A small gearbox turns a robot's corner brush at 150 rpm. It hangs with its open side down, and this part closes it. Two per robot, 100,000 a year.

Datum: the case's rim, z pointing out of the case, x = 0 on the motor's axis. The rim follows a belt round two circles, of inner radius 12 at x 0 and 14.5 at x -40.5. Two 2 mm pins stand at x -12 and -24 and end at z 1.6; the gears on them end at z -4.0 and -0.5. The nylon output gear's face is at z -0.8, x -40.5. Its 7 mm shaft tapers slightly outward and must be guided here. The brush's hub begins at z 7.4.

Three 2.9 mm screws at (-24, ±17.5) and (16, 0) clamp the cover between the case and seats at z 1.8. The robot's floor begins at z 6.3, with an 11 mm hole for the shaft. A jammed brush gives 0.1 N m. Expect hair and grit.

I mould the cover in acetal, because the nylon shaft can then run straight in it. At 150 rpm it rubs at only 0.055 m/s, so a separate bush would add cost for nothing.

The plate is 1.8 mm thick, as the seats require. The shaft's bore is 7.7 mm long, from just above the gear to z 7.0. It tapers with the shaft, so the clearance stays near 0.2 mm and the core still draws. Its collar reaches 0.7 mm into the floor's hole and ends 0.4 mm before the hub, which leaves hair little room to enter.

Each pin gets a blind seat of 1.985 mm, a light press fit. The boss at x -12 reaches down 3.8 mm, to just above its gear, and keeps it in its layer. The pins end above the plate's inner face, so the plate bulges 0.7 mm over them and keeps 0.8 mm of wall. The pins place the cover before the screws go in. Half a ring under the motor end enters the case last, with 0.1 mm of play all round, and only backs them up there.

CAD program (FreeCAD, mm):

```python
"""Side gear cover. Here z = 0 is the motor's face, so the case's rim, the brief's z 0, lies at z = 13.1."""

import FreeCAD as App
import Part
from FreeCAD import Vector
from math import acos, cos, degrees, radians, sin, tan

DRAFT = 0.6
LEAN = tan(radians(DRAFT))
PLAY = 0.2                                      # running clearance of moulded bores
LEAD_IN = 0.3
BOSS = 6
CLEAR = 3.2
PINION = 12
FIRST = (0.5, 36)
SIDE_GEAR = (0.5, 54)
PLATE, GEAR_GAP, PIN, PIN_SEAT = 1.8, 0.5, 2, 1.985
PIN_FOOT = 0.7
SIDE_PIN = 14
FACE = (3, 3, 4, 4.7)                           # face width in each layer
LAYER = [PLATE + GEAR_GAP * (k + 1) + sum(FACE[:k]) for k in range(4)]


def centres(stage, other=PINION):
    return stage[0] * (stage[1] + other) / 2


SIDE_PINS = [-centres(FIRST), -2 * centres(FIRST)]
SIDE_OUT = SIDE_PINS[1] - centres(SIDE_GEAR)
SIDE_FOOT = 18
SIDE_DEPTH = 13.1
SIDE_SHAFT = 7
SIDE_TOP = SIDE_FOOT + PLATE + SIDE_DEPTH
SIDE_SCREWS, BRUSH_SEAT = [(-24, -17.5), (-24, 17.5), (16, 0)], (8.5, 12.5)


def belt(near, far, z):
    """The outline at height z of a belt round two circles (x, r) on the x axis, the near one at the higher x."""
    (x0, r0), (x1, r1) = near, far
    a = acos((r1 - r0) / (x0 - x1))
    side = degrees(a)

    def tangent(x, r, way):
        return Vector(x + r * cos(a), way * r * sin(a), z)

    up = Vector(0, 0, 1)
    return Part.Wire([
        Part.makeCircle(r0, Vector(x0, 0, z), up, -side, side),
        Part.makeLine(tangent(x0, r0, 1), tangent(x1, r1, 1)),
        Part.makeCircle(r1, Vector(x1, 0, z), up, side, 360 - side),
        Part.makeLine(tangent(x1, r1, -1), tangent(x0, r0, -1)),
    ])


def pad(d, z0, z1, x, y=0):
    """A round boss of diameter d at z0, drawn in by the draft on its way to z1."""
    h = abs(z1 - z0)
    return Part.makeCone(d / 2, d / 2 - LEAN * h, h, Vector(x, y, z0), Vector(0, 0, z1 - z0))


def bore(d, z0, z1, x, lean=0):
    """A round hole from z0 up to z1, with a lead-in at z0; deep ones narrow by their lean."""
    lead_in = Part.makeCone(d / 2 + LEAD_IN, d / 2, LEAD_IN, Vector(x, 0, z0))
    foot, h = Vector(x, 0, z0 + LEAD_IN), z1 - z0 - LEAD_IN
    if lean:
        return [lead_in, Part.makeCone(d / 2, d / 2 - lean * (z1 - z0), h, foot)]
    return [lead_in, Part.makeCylinder(d / 2, h, foot)]


def gear_top(layer):
    return LAYER[layer + 1] + FACE[layer + 1] + 0.3


SIDE_ENDS = (0, 12), (SIDE_OUT, 14.5)

outside, inside, collar = SIDE_DEPTH + PLATE, LAYER[2] + FACE[0] + 0.1, SIDE_TOP - BRUSH_SEAT[1] - 0.3

# A flat cover with a lip that enters the tub at its motor end
plate = Part.makeLoft([
    belt(*[(x, r + 1.6) for x, r in SIDE_ENDS], SIDE_DEPTH),
    belt(*[(x, r + 1.6 - LEAN * PLATE) for x, r in SIDE_ENDS], outside),
], True, True)
r = SIDE_ENDS[0][1]
base = Vector(0, 0, SIDE_DEPTH - 1.2)
lip = Part.makeCylinder(r - 0.1, 1.2, base).cut(Part.makeCylinder(r - 1.3, 1.2, base))
lip = lip.common(Part.makeBox(r, 2 * r, 1.2, base + Vector(0, -r, 0)))

pads, holes = [lip], []
for x, y in SIDE_SCREWS:
    pads.append(pad(BOSS + 0.6, SIDE_DEPTH, outside, x, y))
    holes.append(Part.makeCylinder(CLEAR / 2, PLATE, Vector(x, y, SIDE_DEPTH)))

# A boss from the plate's inner face to each tip, with a blind seat for its pin; the cover bulges over that seat
floor = PIN_FOOT + SIDE_PIN + 0.1
for k, x in enumerate(SIDE_PINS):
    tip = gear_top(0) + LAYER[k] - LAYER[0] + 0.2
    pads.append(pad(PIN + 2.5, SIDE_DEPTH, tip, x))
    pads.append(pad(PIN + 2, SIDE_DEPTH + 1, floor + 0.8, x))
    holes += bore(PIN_SEAT, tip, floor, x)

pads.append(pad(SIDE_SHAFT + 3.4, SIDE_DEPTH, inside, SIDE_OUT))
pads.append(pad(SIDE_SHAFT + 3.6, outside, collar, SIDE_OUT))
holes += bore(SIDE_SHAFT + PLAY, inside, collar, SIDE_OUT, lean=LEAN)

cover = plate.multiFuse(pads).removeSplitter()
for hole in holes:
    cover = cover.cut(hole)

result = cover.removeSplitter()
Part.show(result)
```
